Hold a 9 kg battery down in a mobile robot, so that it neither rattles nor hops, yet comes out with hand tools.

Datum: middle of the battery in plan; z = 0 is the top of two fixed flanges, one beyond each end of the battery.

- Battery: 300 mm long (y), 192 wide (x), top at z 15.
- Flanges: from y 154 to 180 at both ends, with M5 threads at x ±14, y ±170.
- Two sponge pads, 50 × 30 × 6 mm, press on the battery at y ±132 and should be squeezed to 4 mm.
- Sunk handles in the battery's top start at x ±35 and must stay free for the fingers.
- An electronics tray hangs above, its underside at z 30.
- Jolt: 1 g upward, 88 N.
- Indoors, 500 a year.

A bridge from flange to flange does it: one strip of 2 mm DC01, laser-cut, bent four times and zinc plated.

Its underside lies at z 19, which is the battery's top plus the 4 mm of squeezed sponge. The bends' height therefore sets the pressure, and the screws simply pull the feet flat. The strip's top at z 21 leaves 9 mm under the tray.

It is 50 mm wide, so 10 mm stays free beside each handle. The upright parts stand 157 mm from the middle, 7 mm beyond the battery's ends. The pads sit only 38 mm inside the screws, which keeps the bending low: 44 N × 38 mm on a section of 33 mm³ gives 50 MPa. In the middle of the battery the same strip would be far more flexible.

Each foot has two 5.5 mm holes, and once the tray is out, four M5 screws free the battery.

CAD program (build123d, mm):

```python
"""Battery strap."""

from itertools import pairwise
from build123d import *

PAN_Z = 100
PAN_T = 4
PAN_TOP = PAN_Z + PAN_T
BULKHEAD_TOP = 222
BULKHEAD_FLANGE = 26
BATTERY = (192, 300, 130)
PAD = (150, 24, 3)
PAD_PLAY = 1
SPONGE_SQUEEZED = 4
BATTERY_Z, BULKHEAD_Y = PAN_TOP + PAD[2], BATTERY[1] / 2 + PAD_PLAY + PAD[2]
BATTERY_TOP = BATTERY_Z + BATTERY[2]
STRAP_T, STRAP_W, STRAP_SCREWS = 2, 50, (28, 2 * (BULKHEAD_Y + 16))
STRAP_RISE = BATTERY_TOP + SPONGE_SQUEEZED - BULKHEAD_TOP
CLEAR = {3: 3.4, 4: 4.5, 5: 5.5, 6: 6.6, 8: 8.5}
SIDES = (1, -1)  # left, right


def corners(size):
    return [(sx * size[0] / 2, sy * size[1] / 2) for sx in SIDES for sy in SIDES]


def bent(t, *path, r=None):
    """The section of a strip t thick that lies left of the path; every bend has an inside radius of r, or else of t."""
    r = r or t
    near = [Vector(p) for p in path]
    ways = [(b - a).normalized() for a, b in pairwise(near)]
    lefts = [Vector(-w.Y, w.X) for w in ways]
    mitres = [lefts[0], *((a + b) / (1 + a.dot(b)) for a, b in pairwise(lefts)), lefts[-1]]
    far = [p + m * t for p, m in zip(near, mitres)]
    with BuildSketch() as strip:
        Polygon(*near, *reversed(far), align=None)
        for p, q, (a, b) in zip(near[1:], far[1:], pairwise(ways)):
            outer, inner = (p, q) if a.cross(b).Z > 0 else (q, p)
            fillet(strip.vertices().sort_by_distance(outer)[0], r + t)
            fillet(strip.vertices().sort_by_distance(inner)[0], r)
    return strip.sketch


knee, toe = BULKHEAD_Y + 3, BULKHEAD_Y + BULKHEAD_FLANGE
with BuildPart() as strap:
    extrude(Plane.YZ * bent(STRAP_T, (-toe, 0), (-knee, 0), (-knee, STRAP_RISE), (knee, STRAP_RISE), (knee, 0), (toe, 0)), STRAP_W / 2, both=True)
    with Locations(*corners(STRAP_SCREWS)):
        Hole(CLEAR[5] / 2)

result = strap.part
```
